Each leg of a drone folds on a clamp round its arm. Design the clamp half that carries the pivot. Datum: the pivot axis, level and across the arm.

The arm is 12 mm wide and 7 mm thick, its underside 12.5 mm above the axis. Three 2.4 mm wires lie side by side on it. The other half closes from the opposite side, drawn by two 2.2 mm tapping screws, 9.4 and 26 mm above the axis, that end in this part.

The leg is a fork with an 11 mm gap, clear to 11 mm below the axis, on an M3 bolt. Its ears reach 6.3 mm above the axis and stop there against the clamp when the leg hangs. One ear has four radial teeth at 90 degrees, starting 3.35 mm from the axis: 1.2 mm high, 2.6 mm wide at the root and 1.5 mm at the crest. Through the other ear, the 6.4 mm spigot of a knob on the bolt bears on this part and draws the teeth in. They must lock the leg hanging or folded, with the clamp fitted either way round. Landing asks 2.3 N m. Outdoors; 40,000 a year.

The leg's lock has to be formed in this part, and 40,000 a year justify a mould, so it is PA6-GF30, moulded along the clamp screws.

A tongue 9.6 mm thick leaves 1.4 mm in the fork's 11 mm gap, so the leg can shift until its 1.2 mm teeth are clear. It ends 8.5 mm below the axis. Radial grooves match the teeth with 0.05 mm of play. 2.3 N m at about 5 mm radius is 460 N, shared by four flanks. Both faces are grooved, so the clamp fits either way round.

The halves leave a 1 mm slit over the arm, so the screws squeeze its sides before the halves can meet. There is 0.3 mm of play in the arm's thickness. A channel 8.6 mm wide and 3.2 mm high clears the wires.

The tapping screws cut into 1.8 mm pilots. Small pockets beside them and between the grooves keep the walls even, and 0.6 degrees of draft frees the part.

CAD program (CadQuery, mm):

```python
"""Clamp jaw. It carries the tongue, which is grooved on both faces, so that the clamp fits either way round."""

import math
import cadquery as cq

ARM_Z, ARM_T = 118, 7
ARM_TOP = ARM_Z + ARM_T
LEAD_IN = 0.4
DRAFT = 0.6
CORE_DRAFT = 1
NECK_W = 12
PIVOT_Z = 105.5
LEG_T = 12
LEG_W = 19
SHOULDER, FORK_W, FORK_PLAY, TONGUE_DROP = 6.3, 10, 0.2, 8.5
TONGUE_W = FORK_W - 2 * FORK_PLAY
LOCK_TEETH, LOCK_H, LOCK_ROOT, LOCK_CREST, LOCK_PLAY = 4, 1.2, 2.6, 1.5, 0.05
SPIGOT_D, SPIGOT_PLAY = 6.4, 0.3
LOCK_R = (SPIGOT_D + SPIGOT_PLAY) / 2
CLAMP_TOP, CLAMP_BEVEL, SLIT, ARM_PLAY = 29.5, 4, 1, 0.3  # the jaws squeeze the arm's sides; the play is in its thickness
CLAMP_FLOOR, CLAMP_CEILING = ARM_Z - PIVOT_Z, ARM_TOP - PIVOT_Z + ARM_PLAY
CHANNEL_W, CHANNEL_H = 8.6, 3.2  # for the motor wires
CLAMP_CROWN = ARM_TOP - PIVOT_Z + CHANNEL_H
JAW_PARTING = -3
CLAMP_SCREWS = ((4.5, 26), (7.5, 9.4))  # y of the head's seat, height
CLAMP_CORE, CLAMP_CORE_X = (2.2, 3), 3.4  # a pocket at each side of a screw keeps the walls even
CLAMP_CORE_DEPTHS = (4.5, 11)  # at the upper and the lower screw
TONGUE_CORE_D, TONGUE_CORE_AT, TONGUE_WEB = 2, 3.6, 2.4  # a pocket from both faces between each two grooves
GROOVE_CORES, GROOVE_CORE_W = ((4.4, 2), (-6, 3)), 1.2  # height and length of one in the floor of each upright groove
TAP_PILOT = 1.8
PIVOT_HOLE = 3.4


def lean(depth, angle=DRAFT):
    """How far a drafted face leans over that depth."""
    return abs(depth) * math.tan(math.radians(angle))


def lock_teeth(side, play=0.0):
    """Radial teeth on an ear's inner face, which reach into the tongue on that side; with play, what cuts their grooves."""
    root = LOCK_ROOT + 2 * LEAD_IN * (LOCK_ROOT - LOCK_CREST) / (2 * LOCK_H)
    top = SHOULDER if play else LEG_T / 2 - LEAD_IN  # the upper groove takes the longer, inboard tooth when the leg is folded
    tooth = (
        cq.Workplane("YZ")
        .polyline([(-root / 2, -LEAD_IN), (root / 2, -LEAD_IN), (LOCK_CREST / 2, LOCK_H), (-LOCK_CREST / 2, LOCK_H)])
        .close()
        .extrude(LEG_T)
    )
    teeth = tooth
    for i in range(1, LOCK_TEETH):
        teeth = teeth.union(tooth.rotate((0, 0, 0), (0, 0, 1), i * 360 / LOCK_TEETH))
    teeth = teeth.cut(cq.Workplane("XY").cylinder(4 * LOCK_H, LOCK_R - 4 * play))
    bottom = -TONGUE_DROP - 4 * play
    bounds = cq.Workplane("XY", origin=(0, 0, bottom)).box(
        LEG_T + 4 * play, LEG_W, top - bottom, centered=(True, True, False)
    )
    return (
        teeth.rotate((0, 0, 0), (1, 0, 0), 90 * side)
        .translate((0, side * (FORK_W / 2 - play), 0))
        .intersect(bounds)
    )


def clamp_half(side, parting, under):
    """One half of the clamp, on the +y or -y side of the arm, drafted along y from its parting; under: the corners that close it below the arm."""
    middle, outer, edge, reach = side * parting, LEG_W / 2, LEG_W / 2 - CLAMP_BEVEL, under[0][0]
    top = [(y, CLAMP_TOP - lean(y - middle)) for y in sorted({edge, middle, SLIT / 2}, reverse=True)]
    channel = [
        (SLIT / 2, CLAMP_CROWN + lean(CHANNEL_W / 2)),
        (CHANNEL_W / 2 - 1, CLAMP_CROWN),
        (CHANNEL_W / 2, CLAMP_CROWN - 1),
        (CHANNEL_W / 2, CLAMP_CEILING + lean(NECK_W / 2 - CHANNEL_W / 2)),
    ]
    seat = [(NECK_W / 2, CLAMP_CEILING), (NECK_W / 2, CLAMP_FLOOR), (reach, CLAMP_FLOOR - lean(NECK_W / 2 - reach))]
    profile = [(outer, SHOULDER + lean(outer - under[-1][0])), (outer, CLAMP_TOP - CLAMP_BEVEL), *top, *channel, *seat, *under]
    wide, narrow = LEG_T / 2, LEG_T / 2 - lean(LEG_W)
    drafted = (
        cq.Workplane("XY")
        .polyline([
            (-narrow, parting - LEG_W),
            (narrow, parting - LEG_W),
            (wide, parting),
            (narrow, parting + LEG_W),
            (-narrow, parting + LEG_W),
            (-wide, parting),
        ])
        .close()
        .extrude(1.5 * CLAMP_TOP, both=True)
    )
    return (
        cq.Workplane("YZ")
        .polyline([(side * y, z) for y, z in profile])
        .close()
        .extrude(LEG_T, both=True)
        .intersect(drafted)
    )


def clamp_core(y, z, side, depth):
    """The two pockets beside a clamp screw, sunk toward that side from the face at y."""
    pocket = cq.Sketch().rect(*CLAMP_CORE).vertices().fillet(0.8)
    return (
        cq.Workplane(cq.Plane(origin=(0, y, z), xDir=(1, 0, 0), normal=(0, side, 0)))
        .rarray(2 * CLAMP_CORE_X, 1, 2, 1)
        .placeSketch(pocket)
        .extrude(depth, taper=CORE_DRAFT)
    )


half = TONGUE_W / 2
tip = [(y, lean(y + JAW_PARTING) - TONGUE_DROP) for y in (LEAD_IN - half, -JAW_PARTING, half - LEAD_IN)]
jaw = clamp_half(
    -1,
    JAW_PARTING,
    [(-half, 2 * LEAD_IN - TONGUE_DROP), *tip, (half, 2 * LEAD_IN - TONGUE_DROP), (half, SHOULDER)],
)
jaw = jaw.cut(
    cq.Workplane("XZ")
    .pushPoints([(0, z) for _, z in CLAMP_SCREWS])
    .circle(TAP_PILOT / 2)
    .extrude(LEG_W, both=True)
)
for face, (_, z), depth in zip((-SLIT / 2, half), CLAMP_SCREWS, CLAMP_CORE_DEPTHS):
    jaw = jaw.cut(clamp_core(face, z, -1, depth))
jaw = jaw.cut(cq.Workplane("XZ").circle(PIVOT_HOLE / 2).extrude(LEG_W / 2, both=True))
for side in (1, -1):
    jaw = jaw.cut(lock_teeth(side, LOCK_PLAY))
    cores = (
        cq.Workplane(cq.Plane(origin=(0, side * half, 0), xDir=(1, 0, 0), normal=(0, -side, 0)))
        .rarray(2 * TONGUE_CORE_AT, 2 * TONGUE_CORE_AT, 2, 2)
        .circle(TONGUE_CORE_D / 2)
    )
    for z, length in GROOVE_CORES:
        cores = cores.pushPoints([(0, side * z)]).slot2D(length, GROOVE_CORE_W, 90)
    jaw = jaw.cut(cores.extrude(half - TONGUE_WEB / 2, taper=CORE_DRAFT))

result = jaw
```
